To zero a robot's joint, a bought cartridge with an M10 × 1 thread, 12 mm long, pushes a pin radially into a notch 2 mm deep in the rim of the reducer. This post holds the cartridge on a flat machined face beside the rim. The pin's tip lies 15.5 mm from the cartridge's seat at rest and moves out 6 mm, and the notch can be felt between 20 and 41 mm above the face on all three joints that use the post. On one of them a skirt turns past 50 mm above the face, which screw heads must clear too. The only load is the pin's spring; 360 posts are needed a year.

The post is a block 15 × 40 × 42, sawn from C45 flat bar and then drilled and tapped in a jig.

Its 15 mm thickness follows from the cartridge. The thread gets its full 12 mm, and the resting tip stands 0.5 mm out of the far side. With the post set 3 mm off the rim, the pin needs 2.5 + 2 = 4.5 of its 6 mm to reach the notch's floor.

The M10 × 1 hole is 31 mm up, in the middle of the usable notch, so one post serves all three joints.

Two M6 screws run down the full height, 14 mm either side of the cartridge, which leaves 5.7 mm of steel between the holes. With 6 mm heads the top is at 48 mm, 2 mm under the skirt. Blackening is enough against rust indoors.

CAD program (build123d, mm):

```python
"""Gauge post."""

from dataclasses import dataclass
from build123d import *

CLEAR = {3: 3.4, 4: 4.5, 5: 5.5, 6: 6.6, 8: 9, 10: 11, 12: 13.5, 16: 17.5, 20: 22, 24: 25}
HEAD = {3: 5.5, 4: 7, 5: 8.5, 6: 10, 8: 13, 10: 16, 12: 18, 16: 24, 20: 30}   # ISO 4762 heads
GAUGE = (10, 1, 15.5)                 # zeroing cartridge: thread, pitch, from its seat to the tip of its pin at rest


@dataclass(frozen=True)
class Holes:
    """A pattern of holes in a face; the plane's z points out of the metal. A tapped hole has a pitch, and depth is its thread."""
    plane: Plane
    at: tuple
    d: float
    depth: float
    pitch: float = 0
    through: bool = False
    sink: tuple = (0, 0)              # counterbore: diameter, depth
    reamed: bool = False
    pointed: bool = False             # the drill's point is drawn, where it breaks out

    @property
    def drill(self):
        return round((self.d - self.pitch) * 20 + 0.1) / 20

    @property
    def drilled(self):
        return self.depth + (0 if self.through else 3 * self.pitch)

    @property
    def places(self):
        return [self.plane.location * Pos(u, v) for u, v in self.at]


def cleared(plane, at, m, depth, sunk=0):
    return Holes(plane, tuple(at), CLEAR[m], depth, through=True, sink=(HEAD[m] + 2, sunk) if sunk else (0, 0))


def gauge_hole(plane, wall):
    return Holes(plane, ((0, 0),), GAUGE[0], wall, GAUGE[1], True)


def facing(way, x=0.0, y=0.0, z=0.0):
    """The plane through a point that looks along an axis; its own x is the part's x, or y on an end face."""
    out = Vector(*[(1 if way[0] == "+" else -1) * (way[1] == c) for c in "XYZ"])
    return Plane((x, y, z), x_dir=(0, 1, 0) if way[1] == "X" else (1, 0, 0), z_dir=out)


def spun(profile, plane=Plane.XY):
    """The solid that a closed (radius, height) outline sweeps about the plane's z."""
    points = [p for k, p in enumerate(profile) if p != profile[k - 1]]
    return Solid.revolve(Face(Wire.make_polygon([(r, 0, z) for r, z in points])), 360, Axis.Z).moved(plane.location)


def drill(*patterns):
    """Feature: hole patterns."""
    tools = []
    for h in patterns:
        rim, floor = h.sink[0] / 2 or h.d / 2, -h.sink[1]
        outline = [(0, 0), (rim, 0), (rim, floor), (h.d / 2, floor), (h.d / 2, -h.depth)]
        if h.drilled > h.depth:
            outline += [(h.drill / 2, -h.depth), (h.drill / 2, -h.drilled)]
        tool = spun(outline + [(0, -h.drilled - 0.3 * h.d * h.pointed)])
        tools += [tool.moved(place) for place in h.places]
    add(tools, mode=Mode.SUBTRACT)


def block(x0, x1, y0, y1, z0, z1, mode=Mode.ADD):
    """Feature: a box between limits."""
    add(Solid.make_box(x1 - x0, y1 - y0, z1 - z0, Plane((x0, y0, z0))), mode=mode)


GAUGE_POST = (15, 40, 42)             # thickness, width, height; the same for all three joints
POST_HOLES = cleared(Plane.XY.offset(GAUGE_POST[2]), ((0, 14), (0, -14)), 6, GAUGE_POST[2])
POST_GAUGE = gauge_hole(facing("+X", GAUGE_POST[0] / 2, 0, GAUGE_POST[2] - 11), GAUGE_POST[0])

thickness, width, height = GAUGE_POST
with BuildPart() as post:
    block(-thickness / 2, thickness / 2, -width / 2, width / 2, 0, height)
    drill(POST_HOLES, POST_GAUGE)

result = post.part
```
